Design the track of a small robot that drives on pool floors. It runs round a driven front wheel and a rear idler.

- Axles 355 mm apart, measured along the floor; the front one 72 mm above the floor, the rear one 40 mm.
- Rims: radius 65.5 and 33.5 mm, with 40 and 21 cross grooves. Each groove is 6 mm wide at its mouth, 3.8 mm at its foot and 4.3 mm deep.
- From the wheel's inner face the grooves run from 6.4 to 35 mm at the wheel and from 3.5 to 35.1 mm at the idler. Shoulders close them on the inside at the wheel and on the outside at the idler.
- Room across: from 1 mm inside that face to 38.5 mm outside it.
- A fixed ledge lies 11.1 mm above the floor over the lower run.
- The axles can't be adjusted.
- Pull: 12 N in use, 117 N if it jams.
- Wet tile and liner, chlorine; no marks on the floor.
- 120,000 a year.

Axles and rims leave 6.5 mm between rim and floor. I split that into a band of 4 mm and treads of 2.5 mm. The band is 34.5 mm wide.

Nothing can tension the track, so it has to tension itself. Round the wheels its middle measures 1,039 mm; I mould it 8 mm shorter, as an endless loop in EPDM of 80 Shore A. The stretch of 0.8% gives a pull of roughly 10 N. Stretched, its 98 cogs have the 10.6 mm pitch of both rims.

Each cog is 4 mm high, 5 mm wide at its root and 2.8 mm at its tip, which leaves 0.5 mm a side in the groove. It is 28 mm long, so the shoulders keep the track on. The cogs pass 0.6 mm under the ledge. There are 49 treads, one for every two cogs, with gussets at their ends.

In a jam, 117 N over 138 mm2 is 0.85 MPa. The rubber won't tear, but it stretches by several percent and may climb out of its grooves; that has to be tested.

The part in CadQuery (millimetres):

```python
"""Track. x runs toward the rear, with the front axle at x = 8; y is the height above the floor. Its width lies along z, about 0, which is 20.75 outside the wheel's inner face."""

import math
import cadquery as cq

SIDES = (1, -1)
AXLE_Y, AXLE_Z, WHEELBASE, IDLER_Z = 8, 72, 355, 40
IDLER_Y = AXLE_Y + WHEELBASE
TRACK_W = 34.5
BAND = 4
TREAD_H = 2.5
TRACK_SHORT = 2  # at each end of the loop, which is stretched on; it is drawn as moulded, so far into wheel and idler
WHEEL_R, IDLER_R = AXLE_Z - BAND - TREAD_H, IDLER_Z - BAND - TREAD_H
TRACK_COGS = 98
TREADS = 49
COG_H = 4
COG_ROOT = 5
COG_TIP = 2.8
COG_W = 28


def both_sides(half):
    return [*half, *[(-x, y) for x, y in reversed(half)]]


def prism(corners, start, end):
    """An outline drawn out from start to end."""
    return cq.Workplane("XY").workplane(offset=start).polyline(corners).close().extrude(end - start).val()


TRACK_SPAN, WHEEL_PITCH_R, IDLER_PITCH_R = WHEELBASE - 2 * TRACK_SHORT, WHEEL_R + BAND / 2, IDLER_R + BAND / 2
TRACK_SLOPE = math.degrees(math.atan2(AXLE_Z - IDLER_Z, TRACK_SPAN))
TRACK_RUNS = [TRACK_SPAN, math.radians(180 - 2 * TRACK_SLOPE) * IDLER_PITCH_R, TRACK_SPAN, math.radians(180 + 2 * TRACK_SLOPE) * WHEEL_PITCH_R]
COG_PITCH = sum(TRACK_RUNS) / TRACK_COGS
FIRST_COG = -math.pi / 2 * WHEEL_PITCH_R % COG_PITCH  # one cog lies at the very front


def along_track(run):
    """Place on the band's inside; its y points into the loop. The run is measured in the band's middle, from the foot of the front wheel toward the tail."""
    bottom, tail, top, _ = TRACK_RUNS
    if run < bottom:
        return cq.Location((AXLE_Y + TRACK_SHORT + run, BAND + TREAD_H, 0))
    if run < bottom + tail + top:
        wrap = min(run - bottom, tail)
        turn = math.degrees(wrap / IDLER_PITCH_R)
        return cq.Location((IDLER_Y - TRACK_SHORT, IDLER_Z, 0), (0, 0, 1), turn) * cq.Location((run - bottom - wrap, -IDLER_R, 0))
    turn = 180 - 2 * TRACK_SLOPE + math.degrees((run - bottom - tail - top) / WHEEL_PITCH_R)
    return cq.Location((AXLE_Y + TRACK_SHORT, AXLE_Z, 0), (0, 0, 1), turn) * cq.Location((0, -WHEEL_R, 0))


def track_loop(out):
    """The closed loop at a distance out from the band's inside, filled over the track's width."""
    a, b, c, d, e = [sum(TRACK_RUNS[:k]) for k in range(5)]

    def spot(run):
        return (along_track(run) * cq.Location((0, -out, 0))).toTuple()[0][:2]

    return (
        cq.Workplane("XY")
        .workplane(offset=-TRACK_W / 2)
        .moveTo(*spot(a))
        .lineTo(*spot(b))
        .threePointArc(spot((b + c) / 2), spot(c))
        .lineTo(*spot(d))
        .threePointArc(spot((d + e) / 2), spot(a))
        .close()
        .extrude(TRACK_W)
    )


cog = prism(both_sides([(COG_ROOT / 2 + 0.27, -1), (COG_TIP / 2, COG_H)]), -COG_W / 2, COG_W / 2)
tread = prism(both_sides([(4, -BAND + 1.5), (1.5, -BAND - TREAD_H)]), -TRACK_W / 2 + 1.5, TRACK_W / 2 - 1.5)
gusset = both_sides([(10, -BAND + 1.6), (2.5, -BAND - TREAD_H + 0.5)])
gussets = [prism(gusset, s * (TRACK_W / 2 - 3), s * (TRACK_W / 2 - 0.3)) for s in SIDES]

cogs = [along_track(FIRST_COG + k * COG_PITCH) for k in range(TRACK_COGS)]
treads = [along_track(FIRST_COG + k * COG_PITCH * TRACK_COGS / TREADS) for k in range(TREADS)]

band = track_loop(BAND).cut(track_loop(0))
track = band.val().fuse(
    *[cog.moved(place) for place in cogs],
    *[tread.moved(place) for place in treads],
    *[g.moved(place) for place in treads for g in gussets],
).clean()

result = cq.Workplane(obj=track)
```
